Four standard servos must sit in a prosthetic forearm as one pack that comes out for repair. Each case is 40.4 mm long (upright) and 20 wide, with four ear holes on 49.5 × 10 mm for 2.9 × 9.5 mm thread-forming screws; the ears are 2.5 mm thick. From the forearm's foot and axis (y to the rear), the cases centre at heights 43 and 101, y = −14 and 6.5. Ear undersides lie at x = 10 for upper front and lower rear, at x = −10 for the others. The forearm gives ledges at height 15 and screw bosses at y = 22, x = ±19, heights 19 and 72. Above height 127 the wrist takes the room behind y = 20.8, and the pack must end by 133. Tendons pull up at y = −25 (two), −5 and 18: 157 N each at stall. Cases reach 60 °C. Thirty a year.

At 60 °C PLA goes soft, so this prints in ABS, lying on its back plate.

Three posts, 20 mm wide and 46 mm deep with the plate, stand 41 mm apart and leave 0.3 mm at each end of a case. The ears screw to their sides, in sixteen 2.4 mm pilots 8.5 mm deep, which are drilled round. The posts are 7.5, 17 and 8.5 mm high. Each case ties two posts together, so the stiff middle one takes nearly all the bending. At stall that is 157 N × (42 + 42 + 22) mm over 20 × 17² / 6 = 963 mm³, about 17 MPa. It acts across the layers, so the print is nearly solid.

The back plate is 5 mm thick. Two pairs of tabs, 46 mm over both, take the four screws into the forearm. A 6 mm chamfer on the top rear edge clears the wrist as the pack slides in.

CAD program (FreeCAD, mm):

```python
"""Servo holder."""

import FreeCAD as App
import Part
from FreeCAD import Vector

LEAD_IN = 0.5
STANDARD = {"length": 40.4, "width": 20, "ear_t": 2.5, "hole_pitch": 49.5, "hole_across": 10, "axis": 10.1 + 0.1}
STANDARD["axis"] = 26.7
POST_W = 20
LOWER_TIER, UPPER_TIER = 43, 101
FRONT_ROW, REAR_ROW = -14, 6.5
CASE_PLAY = 0.3
HOLDER_Z0, HOLDER_Z1 = 15, 130  # with its servos it slides out to the front, under the wrist
PLATE_Y, PLATE_T, PLATE_CHAMFER = 17, 5, 6  # the chamfer clears the wrist
MOUNT_X, MOUNT_ZS, MOUNT_W, TAB_H = 19, (19, 72), 8, 11
PILOT_D = 2.4
CLEAR_D = 3.4
EAR_SCREW_L = 9.5
DRIVES = {  # side, row, tier, end
    "index": (-1, REAR_ROW, UPPER_TIER, -1),  # which servo pulls which digit
    "thumb": (-1, FRONT_ROW, LOWER_TIER, 1),
    "middle": (1, FRONT_ROW, UPPER_TIER, -1),
    "ring": (1, REAR_ROW, LOWER_TIER, -1),
}
EAR_PILOT_L = EAR_SCREW_L - STANDARD["ear_t"] + 1.5


def servo_place(name):
    side, row, tier, end = DRIVES[name]
    shaft = tier + end * (STANDARD["length"] / 2 - STANDARD["axis"])
    x_dir, z_dir = Vector(0, 0, end), Vector(side, 0, 0)
    return App.Placement(Vector(side * POST_W / 2, row, shaft), App.Rotation(x_dir, z_dir.cross(x_dir), z_dir, "ZXY"))


def ear_holes(servo):
    middle = servo["axis"] - servo["length"] / 2
    return [(middle + u * servo["hole_pitch"] / 2, v * servo["hole_across"] / 2) for u in (-1, 1) for v in (-1, 1)]


reach = STANDARD["length"] / 2 + CASE_PLAY
posts = [(HOLDER_Z0, LOWER_TIER - reach), (LOWER_TIER + reach, UPPER_TIER - reach), (UPPER_TIER + reach, HOLDER_Z1)]
front, back = FRONT_ROW - STANDARD["width"] / 2, PLATE_Y + PLATE_T

# back plate
plate = Part.makeBox(POST_W, PLATE_T, HOLDER_Z1 - HOLDER_Z0, Vector(-POST_W / 2, PLATE_Y, HOLDER_Z0))
parts = []
for z in MOUNT_ZS:
    tab_w = 2 * MOUNT_X + MOUNT_W
    tab = Part.makeBox(tab_w, PLATE_T, TAB_H, Vector(-tab_w / 2, PLATE_Y, z - MOUNT_W / 2))
    parts.append(tab.makeFillet(2, [e for e in tab.Edges if abs(e.Length - PLATE_T) < 1e-4]))
for z0, z1 in posts:
    parts.append(Part.makeBox(POST_W, back - front, z1 - z0, Vector(-POST_W / 2, front, z0)))
holder = plate.multiFuse(parts).removeSplitter()
holder = holder.makeChamfer(LEAD_IN, [e for e in holder.Edges if e.CenterOfMass.y < front + 0.01])

corner = Part.makePolygon([
    Vector(-POST_W / 2, back - PLATE_CHAMFER, HOLDER_Z1),
    Vector(-POST_W / 2, back, HOLDER_Z1),
    Vector(-POST_W / 2, back, HOLDER_Z1 - PLATE_CHAMFER),
    Vector(-POST_W / 2, back - PLATE_CHAMFER, HOLDER_Z1),
])
holder = holder.cut(Part.Face(corner).extrude(Vector(POST_W, 0, 0)))

down = Vector(0, 0, -1)
pilot = Part.makeCone(PILOT_D / 2 + LEAD_IN, PILOT_D / 2, LEAD_IN, Vector(0, 0, 0), down).fuse(
    Part.makeCylinder(PILOT_D / 2, EAR_PILOT_L - LEAD_IN, Vector(0, 0, -LEAD_IN), down)
)
holes = []
for name in DRIVES:
    for x, y in ear_holes(STANDARD):
        place = servo_place(name) * App.Placement(Vector(x, y, 0), App.Rotation())
        holes.append(pilot.transformed(place.toMatrix()))
for x in (-MOUNT_X, MOUNT_X):
    for z in MOUNT_ZS:
        holes.append(Part.makeCylinder(CLEAR_D / 2, PLATE_T, Vector(x, PLATE_Y, z), Vector(0, 1, 0)))

result = holder.cut(holes).removeSplitter()
Part.show(result)
```
